- The shank carries a gripper's hub in a bored housing and closes the hub's air chamber. Datum: axis, at the face on the hub, z up.
- Hub: flat top at z = 0, O-ring about 21.5 mm across its middle, in a groove whose outer wall is 23.5 mm across, air at 280 kPa at most; M3 threads at (±13.5, ±5), 5 mm deep.
- A loose ring, 37 mm bore, surrounds the joint and needs a spigot up to z = 3.5 and a shoulder there.
- Housing: underside at z = 6, bore 16 mm by 37 mm deep. Jack screws press down at (±15.5, ±13.5).
- M3 keeper screws cross the bore at y = ±5, z = 37.5, normally without touching. An M5 lock screw comes in at z = 20.5, -45° from x.
- An M3 screw from above pulls with 1.5 kN; its tip reaches z = 34.
- Yearly need: 500.

Nearly every fit here is round, so I turn the piece from 6061-T6 bar and mill only the seat, holes and flat.

The stem is 15.95 mm across and 36.5 mm long, which leaves 0.5 mm free above it, so that the draw closes the seat and not the stem's end. A seat 36 x 32 mm takes the 1.5 kN and reaches out under the jack screws. Its underside rises 1.1 mm toward the corners, away from the ring.

The neck for the keeper screws is 6.4 mm across and 3.4 mm high, with the M3 thread running through it. Even if it carried the whole pull, 1500 N on 25 mm² is 60 MPa.

The air lifts the flange with about 0.28 MPa x 434 mm² = 120 N, shared by four M3 screws. Their heads are sunk until 1.5 mm of metal is left under them, so they stay below the housing. The lock screw gets a flat 8 mm long, 7 mm from the axis.

The part in CadQuery (millimetres):

```python
"""Shank."""

from math import cos, radians, sin, tan
import cadquery as cq

PITCH = {3: 0.5, 4: 0.7, 5: 0.8, 6: 1.0, 8: 1.25, 10: 1.5}
TAP_DRILL = {3: 2.5, 4: 3.3, 5: 4.2, 6: 5.0, 8: 6.8, 10: 8.5}
CLEAR = {3: 3.4, 4: 4.5}
LEAD = 0.4  # lead-in chamfer of bores and spigots
EDGE = 0.3  # broken edges
POST_X = 15.5
POST_Y = 13.5
BORE_D = 16
KEEPER_Z = 31.5
HEAD_BORE_D = 6
LOCK_Z = 14.5
LOCK_ANGLE = -45
FLANGE_D, SHANK_FLANGE_T = 39, 1.5
RING_BORE = 37
SPIGOT_D = RING_BORE - 0.1
SHANK_SPIGOT_H = 3.5
STEM_D, STEM_L = BORE_D - 0.05, 36.5
NECK_D, NECK_W = 6.4, 3.4
FLAT_DEEP, FLAT_L = 1, 8
SEAT_H, SEAT_R, SEAT_D, SEAT_RISE = 1, 2.5, 47, 1.2  # the seat's corners lie under the jack screws, and rise away from the ring
DRAW_SCREW_DEEP = 9.5
FLANGE_TOP = SHANK_SPIGOT_H + SHANK_FLANGE_T
BORE_MOUTH = FLANGE_TOP + SEAT_H
FLANGE_SCREW_X = 13.5
FLANGE_SCREW_Y = 5
FLANGE_SCREW_GRIP = 1.5
FLANGE_SCREWS = [(i * FLANGE_SCREW_X, j * FLANGE_SCREW_Y) for i, j in ((1, 1), (-1, 1), (-1, -1), (1, -1))]
LOCK_WAY = cq.Vector(cos(radians(LOCK_ANGLE)), sin(radians(LOCK_ANGLE)), 0)


def drill_depth(size, thread):
    """Full-diameter depth of the tap drill under a blind thread."""
    return thread + 1.5 * PITCH[size] + 0.1


def point(d):
    """Length of a 140 degree drill point."""
    return d / 2 * tan(radians(20))


def turned(outline):
    """A solid of revolution about z from (radius, z) corners."""
    return cq.Workplane("XZ").polyline(outline).close().revolve(360, (0, 0), (0, 1))


def blind_thread(z, size, depth, lead):
    """A blind thread down the z axis from a height, with the tap drill's hole under it."""
    r, drill = size / 2, TAP_DRILL[size]
    deep = drill_depth(size, depth)
    return turned([(0, z), (r + lead, z), (r, z - lead), (r, z - depth), (drill / 2, z - depth),
                   (drill / 2, z - deep), (0, z - deep - point(drill))])


def shank_outline():
    """(radius, z) of the turned blank, from the face on the hub up to the stem's end."""
    spigot, seat, stem, top = SPIGOT_D / 2, SEAT_D / 2, STEM_D / 2, BORE_MOUTH + STEM_L
    neck, neck_z = NECK_D / 2, BORE_MOUTH + KEEPER_Z
    return [(spigot - EDGE, 0), (spigot, EDGE), (spigot, SHANK_SPIGOT_H), (FLANGE_D / 2, SHANK_SPIGOT_H), (seat, SHANK_SPIGOT_H + SEAT_RISE),
            (seat, BORE_MOUTH), (stem, BORE_MOUTH),
            # neck between the keeper screws, which catch the hand if it works loose
            (stem, neck_z - NECK_W / 2), (neck, neck_z - NECK_W / 2), (neck, neck_z + NECK_W / 2), (stem, neck_z + NECK_W / 2),
            (stem, top - 2 * LEAD), (stem - 2 * LEAD, top)]


top = BORE_MOUTH + STEM_L

# the face of the shank that lies on the housing
seat = (
    cq.Workplane("XY")
    .rect(2 * (POST_X + SEAT_R), 2 * (POST_Y + SEAT_R))
    .extrude(top)
    .edges("|Z")
    .fillet(SEAT_R)
)

# flat for the lock screw
flat = (
    cq.Workplane(cq.Plane(
        origin=LOCK_WAY * (BORE_D / 2 - FLAT_DEEP) + cq.Vector(0, 0, BORE_MOUTH + LOCK_Z),
        xDir=(0, 0, 1),
        normal=LOCK_WAY,
    ))
    .rect(FLAT_L, STEM_D)
    .extrude(FLAT_DEEP)
)

shank = (
    cq.Workplane("XY")
    .circle(FLANGE_D / 2)
    .extrude(FLANGE_TOP)
    .union(seat)
    .intersect(turned([(0, 0), *shank_outline(), (0, top)]))
    .cut(flat)
    .cut(blind_thread(top, 3, DRAW_SCREW_DEEP, EDGE))
    .copyWorkplane(cq.Workplane("XY", origin=(0, 0, BORE_MOUTH)))
    .pushPoints(FLANGE_SCREWS)
    .cboreHole(CLEAR[3], HEAD_BORE_D, BORE_MOUTH - FLANGE_SCREW_GRIP)
)

result = shank
```
